Design the passive link that guides a delivery robot's door leaf beside its driven crank. It joins a fixed pin on the cabinet's plate to a pin on the leaf, 73.2 mm apart. Both pins are 6 mm and run in acetal bushes, 8 mm outside, with shanks 3 mm long and flanges 11 mm across and 3.5 thick. One flange faces the plate and the other the leaf's bracket, and these two are 11.2 mm apart; each side wants 0.6 mm of play. A guest leaning on an open leaf can load the link with 250 N along its length. Indoor use, 16,000 pieces a year.

Of the 11.2 mm between plate and bracket, two flanges and two plays take 8.2. That leaves 3 mm for the link, which also suits the bushes' shanks. A flat piece in such numbers is a job for a blanking die, so it is S235 sheet, pierced, blanked, tumbled and zinc plated.

The load runs straight from pin to pin, and the outline is a plain bar with full round ends. It is 14.4 mm wide and 87.6 long. The width gives the 11 mm flanges a full seat and leaves 3.2 mm of steel beside each 8 mm hole.

The weakest section is across a hole: 250 N / (6.4 x 3.04 mm) = 13 MPa. Stiffness and the die's needs set the size here, not strength. Both ends are alike, so the link can't be fitted the wrong way round.

The model, in CadQuery:

```python
"""Door follower."""

import math
import cadquery as cq

plate_t = 3.04
follower_pivot = (173, -183)
follower_pin = (100, -178)
follower_l = math.dist(follower_pivot, follower_pin)
link_bore = 8

follower = (
    cq.Workplane("XY")
    .center(follower_l / 2, 0)
    .slot2D(follower_l + 14.4, 14.4)
    .extrude(plate_t)
    .cut(
        cq.Workplane("XY")
        .pushPoints([(0, 0), (follower_l, 0)])
        .circle(link_bore / 2)
        .extrude(plate_t)
    )
)

result = follower
```
